The stator of a five-phase stepper motor is a pile of 127 sheets, 63.5 mm long and mostly 83.2 mm across. We need the sheet for its two ends, five at each, which also centres the pile in an 80 mm register, 2.8 mm deep, in either end shield. The window you draw for bore, teeth and coils will be punched through every sheet of the pile. Inside it turns a rotor 47.8 mm across with 50 teeth at 7.2 degrees pitch and a 0.1 mm air gap, giving up to 3.5 N m. Ten coils, opposite ones paired into a phase, are wound in place by a needle that needs 3.5 mm between bare poles. That makes 50,000 end sheets a year.

Ten coils mean ten poles, 36 degrees apart, with four teeth each at the rotor's 7.2 degree pitch. The tooth groups shift by 1.44 degrees from phase to phase, a fifth of a pitch. In plain order round the bore, one slot mouth would close to 2.4 mm. In the order 1, 3, 5, 4, 2 the narrowest is 3.6 mm, and the needle passes.

The stems are 7 mm wide, and the slots run from 26.8 to 35.3 mm from the axis. The outside is a plain 80 mm circle, ground with the 48 mm bore after bonding, so that register and air gap share a centre. This leaves 2.9 mm of steel behind the slot corners, against 4.5 mm in the wider sheets. These ten sheets saturate first, which I accept for the centring.

The sheet is 0.5 mm electrical steel, stamped. One progressive die serves the whole pile, with the outer punches changed. The model has the punched sizes. Punched at 48 and 80 mm, the pile would have nothing to grind: 0.1 mm off each side would leave the register 0.2 mm loose and the air gap at 0.2 mm instead of 0.1 mm. So the bore is punched at 47.8 mm in all sheets, which share the window, and the outside of this one at 80.2 mm, which gives the wheel 0.1 mm a side. The narrowest slot mouth is still 3.6 mm then.

The model, in CadQuery:

```python
"""End sheet."""

import math
import cadquery as cq

SHEET = 0.5  # with its bonding varnish
REGISTER_D = 80  # JS7 in the shields on h6: it centres the rotor in the air gap
BORE_D = 48
GRIND = 0.1  # stock a side on bore and outside, ground off after bonding
POLES = 10
POLE_TEETH = 4
STEM_W = 7
SHOE_BACK = 26.8  # from the axis to the back of a pole shoe
YOKE = 35.3  # from the axis to the yoke's inner flats
STEP_ANGLE = 0.72
POLE_ANGLES = [360 / POLES * k for k in range(POLES)]
PHASES = 5
POLE_PHASES = [0, 2, 4, 3, 1] * 2  # in this order no slot's mouth is under 3.6 wide
POLE_SHIFTS = [2 * STEP_ANGLE * (phase - PHASES // 2) for phase in POLE_PHASES]  # a fifth of a pitch from phase to phase, so that the magnets' pulls cancel
TEETH = 50
TOOTH_ANGLE = 360 / TEETH
TOOTH_TIP = 0.4  # of a pitch
TOOTH_ROOT = 0.62
TOOTH_H = 1.2


def polar(r, angle):
    return r * math.cos(math.radians(angle)), r * math.sin(math.radians(angle))


def rotated(points, angle):
    c, s = polar(1, angle)
    return [(x * c - y * s, x * s + y * c) for x, y in points]


def slope(length, angle):
    return length * math.tan(math.radians(angle))


def tooth(angle, tip_r, root_r):
    """The four corners of one trapezoidal tooth, as radius and angle, anticlockwise about the axis."""
    tip, root = TOOTH_ANGLE * TOOTH_TIP / 2, TOOTH_ANGLE * TOOTH_ROOT / 2
    return [(root_r, angle - root), (tip_r, angle - tip), (tip_r, angle + tip), (root_r, angle + root)]


def pole_teeth(k):
    return [POLE_ANGLES[k] + POLE_SHIFTS[k] + TOOTH_ANGLE * (n - (POLE_TEETH - 1) / 2) for n in range(POLE_TEETH)]


def tooth_grooves():
    """The grooves between the teeth of all poles; each runs a little into the bore."""
    grooves = []
    for k in range(POLES):
        teeth = [tooth(a, BORE_D / 2, BORE_D / 2 + TOOTH_H) for a in pole_teeth(k)]
        for a, b in zip(teeth, teeth[1:]):
            grooves.append([polar(*p) for p in ((BORE_D / 2 - 1, a[2][1]), a[2], a[3], b[0], b[1], (BORE_D / 2 - 1, b[1][1]))])
    return grooves


def winding_slot(k):
    """The slot between pole k and the next one, with its mouth into the bore."""
    def flank(pole, side):
        edge = pole_teeth(pole)[-1 if side > 0 else 0] + side * TOOTH_ANGLE * TOOTH_TIP / 2 - POLE_ANGLES[pole]
        return rotated([polar(BORE_D / 2 - 1, edge), (SHOE_BACK, slope(SHOE_BACK, edge)), (SHOE_BACK, side * STEM_W / 2), (YOKE, side * STEM_W / 2)], POLE_ANGLES[pole])

    corner = polar(YOKE / math.cos(math.pi / POLES), POLE_ANGLES[k] + 180 / POLES)
    return flank(k, 1) + [corner] + flank((k + 1) % POLES, -1)[::-1]


def stator_openings():
    """Tooth grooves and winding slots, the same in all stator sheets."""
    openings = cq.Workplane("XY")
    for outline in tooth_grooves() + [winding_slot(k) for k in range(POLES)]:
        openings = openings.polyline(outline).close()
    return openings.extrude(SHEET)


sheet = (
    cq.Workplane("XY")
    .circle(REGISTER_D / 2 + GRIND)
    .circle(BORE_D / 2 - GRIND)
    .extrude(SHEET)
    .cut(stator_openings())
)

result = sheet
```
